For the right forearm of a building-kit robot: a simple hand that a child also uses as a handle to pose the arm. x runs from the wrist to the tip, z points out of the visible face.

- It is held only by a cross axle along x, 4.75 mm over the tips with 1.85 mm arms, which enters 7.95 mm past the wrist plane.
- The robot may be hung up by it: 6 N of pull along the axle. It must still come off by hand.
- It grips nothing, but should accept two kit pins from the +y side, at x = 20 and 28 mm, for pieces the child adds. Pin shank 4.8 mm, 4.98 mm over the friction ribs, collar 5.9 mm entering 0.8 mm; the slit end reaches 7.85 mm in, with a lip of 5.3 mm at 7.3 mm.
- Mass under 4 g, to spare the arm's friction joints.
- 50,000 a year.

Low mass and no gripping suggest a thin blade with structure only under its middle. It is an ABS shell with a 1.4 mm skin, slightly crowned, 37 mm long and 15 mm wide at the wrist, narrowing to the tip.

A 7.2 mm spine under the skin holds the axle in a socket 8 mm deep. The socket is straight, so it grips over its full depth against the 6 N pull. That grip depends on 0.04 mm of interference and has to be tested on first mouldings. A slot from below hollows the spine beyond the socket.

A short block at the end of the spine carries the two pin holes. They run right through it, and the pins hold in them by their ribs. The lips come to rest on the bore's far edge, 7.3 mm in, so their catch is not counted on. Small hollows between the holes save material.

Two slides are needed, one for the socket and one for the pin holes. Engraved lines 0.3 mm deep break up the face.

The part in CadQuery (millimetres):

```python
"""Right hand."""

from math import cos, radians, sin, tan
import cadquery as cq

PITCH = 8
WIDE = 7.4
HOLE = 4.9
RECESS = 6.2  # counterbore that takes a pin's collar
RECESS_DEEP = 0.8
AXLE = 4.75
AXLE_ARM = 1.85
SOCKET_GRIP = 0.04  # interference of a straight axle hole on two opposite tips of the axle, over its whole depth
AXLE_PLAY = 0.08  # over the arms' flanks and the other two tips, so that the hole can spring oval
DRAFT = 0.7
SKIN = 1.4
GROOVE = 0.6  # engraved panel lines
GROOVE_DEEP = 0.3
POCKET = [(-0.95, 2.7), (0, 1.35), (0.95, 2.7)]  # core between the two pin holes
POCKET_DEEP = 2.4
LEG_D = 7.2
HAND_PLAN = [(0, -4.5), (0, 11.3), (32, 7.2), (37, 4.4), (37, -0.8), (33, -4.5)]
HAND_CURVE = [(-3.7, 4), (3, 4.5), (11.5, 2.2)]
SIDE_HOLES = (20, 28)  # the pin holes, from the wrist
SLOPE = tan(radians(DRAFT))


def hand_section(by=0):
    """Everything below the back of the hand, lowered by that much."""
    start, middle, end = [(y, z - by) for y, z in HAND_CURVE]
    return (
        cq.Workplane("YZ")
        .moveTo(*start)
        .threePointArc(middle, end)
        .lineTo(end[0], -PITCH)
        .lineTo(start[0], -PITCH)
        .close()
        .extrude(5 * PITCH)
    )


def make_spine(long):
    """A round bar that widens by the draft toward the skin it hangs from."""
    r = LEG_D / 2
    foot = (r * cos(radians(DRAFT)), -r * sin(radians(DRAFT)))
    top = r + PITCH * SLOPE
    return (
        cq.Workplane("YZ")
        .moveTo(-top, PITCH)
        .lineTo(-foot[0], foot[1])
        .threePointArc((0, -r), foot)
        .lineTo(top, PITCH)
        .close()
        .extrude(long)
    )


def side_beam(z):
    """The two pin holes' boss under the skin."""
    a, b = SIDE_HOLES
    r = WIDE / 2
    foot = (r * cos(radians(DRAFT)), z - r * sin(radians(DRAFT)))
    turn = radians((90 + DRAFT) / 2)
    middle = (r * cos(turn), z - r * sin(turn))
    top = r + PITCH * SLOPE
    profile = (
        cq.Workplane("XZ")
        .moveTo(a - top, z + PITCH)
        .lineTo(a - foot[0], foot[1])
        .threePointArc((a - middle[0], middle[1]), (a, z - r))
        .lineTo(b, z - r)
        .threePointArc((b + middle[0], middle[1]), (b + foot[0], foot[1]))
        .lineTo(b + top, z + PITCH)
        .close()
        .extrude(r + 1, both=True)
    )
    low, high = z - r - 0.1, z - r - 0.1 + 3 * PITCH
    narrow = r - 0.15
    wide = narrow + 3 * PITCH * SLOPE
    flanks = (
        cq.Workplane("YZ")
        .polyline([(-narrow, low), (narrow, low), (wide, high), (-wide, high)])
        .close()
        .extrude(5 * PITCH)
    )
    return profile.intersect(flanks)


def socket(deep):
    """A blind axle hole: its mouth lies at x = 0, and it runs toward +x."""
    arm = AXLE_ARM + AXLE_PLAY
    mouth = cq.Workplane("YZ", origin=(-0.1, 0, 0))
    upright = mouth.circle((AXLE - SOCKET_GRIP) / 2).extrude(deep + 0.1).intersect(
        mouth.rect(arm, 2 * PITCH).extrude(deep + 0.1)
    )
    level = mouth.circle((AXLE + AXLE_PLAY) / 2).extrude(deep + 0.1).intersect(
        mouth.rect(2 * PITCH, arm).extrude(deep + 0.1)
    )
    lead_in = (
        cq.Workplane("XY")
        .polyline([(-0.1, 0), (-0.1, AXLE_ARM / 2 + 0.9), (0.8, AXLE_ARM / 2), (0.8, 0)])
        .close()
        .revolve(360, (0, 0, 0), (1, 0, 0))
    )
    return upright.union(level).union(lead_in)


def engraving():
    """The panel lines on the back of the hand."""
    across = cq.Workplane("XY").center(3, 3.6).slot2D(12.4 + GROOVE, GROOVE, 90).extrude(PITCH)
    along = (
        cq.Workplane("XY")
        .moveTo(3, 1.6 - GROOVE / 2)
        .lineTo(33, 1.6 - GROOVE / 2)
        .threePointArc((33 + GROOVE / 2, 1.6), (33, 1.6 + GROOVE / 2))
        .lineTo(3, 1.6 + GROOVE / 2)
        .close()
        .extrude(PITCH)
    )
    return across.union(along).cut(hand_section(GROOVE_DEEP))


def make_left_hand():
    half = WIDE / 2
    outside = hand_section()
    plan = (
        cq.Workplane("XY")
        .polyline(HAND_PLAN)
        .close()
        .extrude(PITCH)
        .edges("|Z")
        .edges("not <X")
        .fillet(3)
    )
    hand = outside.cut(hand_section(SKIN)).intersect(plan)
    for piece in (make_spine(SIDE_HOLES[0] - half + 0.5), side_beam(-1)):
        hand = hand.union(piece.intersect(outside))

    hand = hand.cut(socket(PITCH))
    a, b = PITCH + 3, SIDE_HOLES[0] - half - 2
    hollow = (
        cq.Workplane("XY", origin=((a + b) / 2, 0, -half))
        .slot2D(b - a + 3.6, 3.6)
        .extrude(half + 2.4, taper=DRAFT)
    )
    hand = hand.cut(hollow)

    hand = (
        hand.copyWorkplane(cq.Workplane("XZ", origin=(0, -half, -1)))
        .pushPoints([(x, 0) for x in SIDE_HOLES])
        .cboreHole(HOLE, RECESS, RECESS_DEEP, PITCH)
    )
    # the hollows between those two holes
    pockets = (
        cq.Workplane("XZ", origin=(sum(SIDE_HOLES) / 2, -half, -1))
        .polyline(POCKET)
        .close()
        .polyline([(x, -y) for x, y in POCKET])
        .close()
        .extrude(-POCKET_DEEP)
    )
    return hand.cut(pockets).cut(engraving())


result = make_left_hand().mirror("XZ")
```
